Three cables, one 8 mm and two 5 mm thick, run forward under the roof of a wafer polisher's wet chamber to the console, the signal lamp and the chamber light, and must not sag into the chamber. They want support between 260 and 1,200 mm behind the cabinet's front, beside a 40 mm square frame tube of stainless steel 304; its underside is flat from 7.5 mm outward of its inner side, door switches hang under it from 10 mm outward, and a cross tube with its underside at the same level meets it 930 to 970 mm back. The load is the cables' own weight, the air carries slurry mist of pH 2 to 11, the roof goes on last, and 25 are needed a year.

A light load over a long run suits a folded channel: 2 mm stainless 304, laser-cut and bent, 890 mm long. It is the frame's own steel, so it can be welded to the tubes.

The channel is 38 mm wide and hangs open side up. Its outer wall stands under the side tube, 7 to 9 mm outward of the tube's inner side. There it meets the flat and stays 1 mm clear of the door switches. The inner wall reaches the cross tube, which gives the second hold.

Between the side tube and the inner wall 27 mm stays open, so the cables can be laid in from above before the roof is on; only under the cross tube must they be threaded. Side by side they take 18 mm of the 34 mm inside.

Nine slots of 18 × 5 mm in the floor, 100 mm apart, take cable ties.

The part in CadQuery (millimetres):

```python
"""Roof trough."""

import cadquery as cq

TROUGH = (38, 24)
TROUGH_Y = (280, 1170)
CHANNEL_SHEET = 2


def mid(ends):
    return (ends[0] + ends[1]) / 2


def length(ends):
    return ends[1] - ends[0]


def line_channel(wide, high, y):
    """A channel along y with its edges on z = 0, slotted for cable ties."""
    inside = (
        cq.Workplane("XY", origin=(0, mid(y), CHANNEL_SHEET - high))
        .box(wide - 2 * CHANNEL_SHEET, length(y), high - CHANNEL_SHEET, centered=(True, True, False))
        .edges("|Y and <Z")
        .fillet(CHANNEL_SHEET)
    )
    slots = (
        cq.Workplane("XY", origin=(0, mid(y), -high))
        .rarray(1, 800 / 8, 1, 9)
        .slot2D(wide - 20, 5)
        .extrude(CHANNEL_SHEET)
    )
    return (
        cq.Workplane("XY", origin=(0, mid(y), -high))
        .box(wide, length(y), high, centered=(True, True, False))
        .edges("|Y and <Z")
        .fillet(2 * CHANNEL_SHEET)
        .cut(inside)
        .cut(slots)
    )


result = line_channel(*TROUGH, TROUGH_Y)
```
